We need a carrier for the main circuit board inside a sealed pipe robot, 400 a year. It also has to carry the heat of the motor drivers to the hull.

Datum is the centre of the carrier's underside. The hull offers four flat ledges with M3 threads at x ±76, y ±52. Gearboxes lie 1 mm below the datum plane. The hull's wall curves round each outer corner at 11 mm radius about x ±75, y ±46; for x within ±36 the walls stand at y ±48.

The board is 130 x 90, with its underside 5 mm above the datum, on bought 5 mm press-in standoffs for 4.2 mm holes at x ±48, y ±39. Two soft heat pads, 16 x 36, lie under it at (44, -5.6) and (-44, 5.6) and work at 3 mm thickness. Air inside may reach 75 °C.

The height is settled by the heat pads: 5 mm under the board less 3 mm of pad leaves 2 mm of metal. With gearboxes 1 mm below, nothing may hang down, so the part is a flat laser-cut sheet. 5052 aluminium conducts well and is soft enough for the standoffs to press in.

The body is 134 x 90, inside the walls at y ±48. Four ears reach out to the ledges. They are broad at the root because the drivers' heat leaves through them, and their ends are rounded to 4 mm, which keeps them 0.9 mm off the curved wall. The screws pass 3.4 mm holes.

A 60 x 70 window in the middle takes out about 22 g. It ends at x ±30, and the pads begin at x ±36, so they lie wholly on metal.

CAD program (CadQuery, mm):

```python
"""Tray. Its broad ears carry the motor drivers' heat to the hull."""

import cadquery as cq

CLEAR = {2: 2.4, 2.5: 2.9, 3: 3.4, 4: 4.5, 5: 5.5}  # ISO 273 medium


def grid(dx, dy, x=0, y=0):
    return [(x + i * dx / 2, y + j * dy / 2) for i in (-1, 1) for j in (-1, 1)]


LEDGE_X = 76
LEDGE_Y = 52
TRAY_HOLES = grid(2 * LEDGE_X, 2 * LEDGE_Y)
TRAY_L, TRAY_W, TRAY_T, TRAY_EAR, TRAY_ROOT, TRAY_WINDOW = 134, 90, 2, 4, 16, (60, 70)
STANDOFF_D = 4.2
BOARD_HOLES = grid(96, 78)

x, y = LEDGE_X + TRAY_EAR, LEDGE_Y + TRAY_EAR
ear = [(TRAY_L / 2, TRAY_W / 2 - TRAY_ROOT), (x, y - 2 * TRAY_EAR), (x, y), (x - 2 * TRAY_EAR, y), (TRAY_L / 2 - TRAY_ROOT, TRAY_W / 2)]
half = ear + [(-a, b) for a, b in ear[::-1]]

window = cq.Workplane("XY").rect(*TRAY_WINDOW).extrude(TRAY_T).edges("|Z").fillet(8)

tray = (
    cq.Workplane("XY")
    .polyline(half + [(-a, -b) for a, b in half])
    .close()
    .extrude(TRAY_T)
    .edges("|Z")
    .fillet(TRAY_EAR)
    .cut(window)
    .faces(">Z")
    .workplane(origin=(0, 0, TRAY_T))
    .pushPoints(TRAY_HOLES)
    .hole(CLEAR[3])
    .faces(">Z")
    .workplane(origin=(0, 0, TRAY_T))
    .pushPoints(BOARD_HOLES)
    .hole(STANDOFF_D)
)

result = tray
```
